A robot's plugs sit on a 5 mm steel plate that closes a window in its cast foot, and this gasket has to keep the joint tight to IP67 in halls that are hosed down. From the plate's centre, the plate measures 190 × 170 mm with 8 mm corners. The window runs from −70 to +79 mm across and ±60 mm in height, with 12 mm corners, in a milled face. Six M6 screws sit at −83, 0 and +83 mm across, 73 mm above and below the centre. Traces of gear oil reach the joint. The plate comes off for service. We use 1,000 a year.

Oil rules out the cheaper general-purpose rubbers, so the gasket is NBR, cut flat from sheet; a moulded section would need its own tool and a groove.

The sheet is 3 mm thick and is drawn down to 1.5 mm. Solid NBR 2 mm thick would have to give only a quarter, but the screws can't do that: on so wide and thin a land the rubber can't flow aside, and a squeeze of a quarter takes over 20 MPa, some 280 kN in all, where six M6 of class 12.9 give about 100 kN and the 5 mm plate would bow off the rubber between them. So the sheet is soft closed-cell NBR, which takes about 0.15 MPa to halve, some 2 kN in all, and the screw holes are 12.5 mm, for steel spacers 12 mm across and 1.5 mm thick that stop the plate. Between screws 146 mm apart the plate then bows by less than 0.5 mm, and 1 mm of the squeeze remains. At 2 mm, a closed-cell sheet that comes 0.3 mm thin could lose all of its squeeze there.

The outline follows the plate and the opening follows the window, so the rubber covers the whole land: 25 mm wide on one side, above and below, and 16 mm on the other. Even at the middle screws, the closest place, almost 7 mm of rubber remains between a hole and the window's edge, so water that creeps down a thread still meets a seal.

The model, in build123d:

```python
"""Plate gasket, seen from outside.

x = 0 is the middle of the robot's foot, 163 mm to the right of the plate's centre.
z = 0 is the milled face; the sheet is drawn as cut, 0.75 mm into that face and into the plate.
"""

import math
from build123d import *

GASKET, GASKET_FREE = 1.5, 3  # screwed down onto its spacers, and as cut from soft closed-cell NBR
PANEL_HIGH, WINDOW_HIGH = 170, 120
PLATE_SPAN = (-258, -68)
PLATE_WINDOW = (-233, -84)
LID_SPAN = (-63, 258)
LID_WINDOW = (-47, 233)
COARSE = {3: 0.5, 4: 0.7, 5: 0.8, 6: 1, 8: 1.25, 10: 1.5, 12: 1.75, 16: 2, 20: 2.5, 24: 3}  # ISO 261
CUT = Mode.SUBTRACT


def grid(place, xs, ys):
    return [place * Pos(x, y) for x in xs for y in ys]


def both(size):
    return -size / 2, size / 2


def tap_drill_depth(cut):
    return cut.depth + 2 * (cut.pitch or COARSE[cut.size])


def turned(outside, bore=()):
    """A solid of revolution about z from rows of (diameter, z), both with z rising."""
    low, high = outside[0][1], outside[-1][1]
    inner = [(d / 2, z) for d, z in bore]
    if not bore or bore[0][1] > low:
        inner = [(0, low), *([(0, bore[0][1])] if bore and bore[0][0] else []), *inner]
    if not bore or bore[-1][1] < high:
        inner = [*inner, *([(0, bore[-1][1])] if bore and bore[-1][0] else []), (0, high)]
    with BuildPart() as body:
        with BuildSketch(Plane.XZ):
            Polygon(*[(d / 2, z) for d, z in outside], *inner[::-1], align=None)
        revolve(axis=Axis.Z)
    return body.part


def drill_point(d):
    return d / 2 * math.tan(math.radians(20))


def machine(cuts):
    """Takes a machining table out of the piece that is being built."""
    tools = []
    for cut in cuts:
        d, deep = cut.size, cut.depth
        if cut.kind in ("pad", "slot"):
            with BuildSketch() as pad:
                RectangleRounded(*d, cut.inner - 0.01)
            tool = Solid.extrude(pad.face(), (0, 0, deep + 1))
        elif cut.kind == "face":
            tool = turned([(d, 0), (d, deep + 1)])
        elif cut.kind == "groove":
            tool = tube(d + cut.inner, d - cut.inner, -deep, 1)
        elif cut.kind == "undercut":
            tool = tube(d, 0, -deep, cut.inner - deep)
        elif cut.kind == "lead":
            tool = turned([(d - 2, -deep - 1), (d + 2 * deep, 0)])
        elif cut.kind == "rim":
            tool = turned([(d + 2, -deep - 0.5), (d + 2, 1)], [(d + 1, -deep - 0.5), (d - 2 * deep - 2, 1)])
        elif cut.kind == "bore" and cut.lead:
            tool = turned([(d, -deep), (d, -cut.lead), (d + 2 * cut.lead, 0)])
        elif cut.kind in ("bore", "recess", "ream"):
            tool = turned([(d, -deep), (d, 1)])
        elif cut.kind == "drill":
            tool = turned([(0.02, -deep - drill_point(d)), (d, -deep), (d, 2)])
        else:
            core, end = d - (cut.pitch or COARSE[d]), tap_drill_depth(cut)
            tool = turned([(0.02, -end - drill_point(core)), (core, -end), (core, -deep), (d, -deep), (d, 2)])
        tools += [tool.moved(place) for place in cut.places]
    if tools:
        add(tools, mode=CUT)


def outline(*corners):
    """A face through corners (x, y) or (x, y, radius)."""
    points, edges, ends = [Vector(c[:2]) for c in corners], [], []
    for k, (corner, p) in enumerate(zip(corners, points)):
        a, b = (points[k - 1] - p).normalized(), (points[(k + 1) % len(points)] - p).normalized()
        r, half = corner[2] if len(corner) > 2 else 0, math.radians(a.get_angle(b)) / 2
        ends.append((p + a * (r / math.tan(half)), p + (a + b).normalized() * (r / math.sin(half) - r), p + b * (r / math.tan(half))) if r else (p, None, p))
    for (start, middle, end), following in zip(ends, ends[1:] + ends[:1]):
        edges += [Edge.make_three_point_arc(start, middle, end)] if middle is not None else []
        edges.append(Edge.make_line(end, following[0]))
    face = Face(Wire(edges))
    return face if face.normal_at().Z > 0 else -face


def tube(outer, inner, low, high):
    return turned([(outer, low), (outer, high)], [(inner, low), (inner, high)] if inner else ())


def prism(face, low, high, plane=Plane.XY):
    return Solid.extrude(face.moved(plane.offset(low).location), plane.z_dir * (high - low))


def rounded(wide, high, r):
    return outline(*[(i * wide / 2, j * high / 2, r) for i, j in ((-1, -1), (1, -1), (1, 1), (-1, 1))])


def disc(d):
    return Face(Wire.make_circle(d / 2))


def pierced(face, *holes):
    """A flat blank: a face less holes, given as (face or diameter, places)."""
    return face.cut(*[(hole if isinstance(hole, Face) else disc(hole)).moved(Pos(p.position.X, p.position.Y)) for hole, places in holes for p in places]).faces()[0]


def from_stock(solid, cuts=()):
    """A piece that is one blank and its machining."""
    with BuildPart() as piece:
        add(solid)
        machine(cuts)
    return piece.part


PLATE_SCREWS, LID_SCREWS = (grid(Pos(), range(a + 12, b, (b - a - 24) // gaps), both(PANEL_HIGH - 24)) for (a, b), gaps in ((PLATE_SPAN, 2), (LID_SPAN, 3)))


def across(span, high, r):
    return rounded(span[1] - span[0], high, r).moved(Pos(sum(span) / 2, 0))


PANEL_GASKETS = {"Plate gasket": (PLATE_SPAN, PLATE_WINDOW, PLATE_SCREWS), "Lid gasket": (LID_SPAN, LID_WINDOW, LID_SCREWS)}


def panel_gasket_flat(span, window, holes):
    return pierced(across(span, PANEL_HIGH, 8), (12.5, holes), (across(window, WINDOW_HIGH, 12), [Pos()]))  # the screws' holes clear steel spacers, 12 across


name = "Plate gasket"
flat = panel_gasket_flat(*PANEL_GASKETS[name])

result = from_stock(prism(flat, (GASKET - GASKET_FREE) / 2, (GASKET + GASKET_FREE) / 2))
```
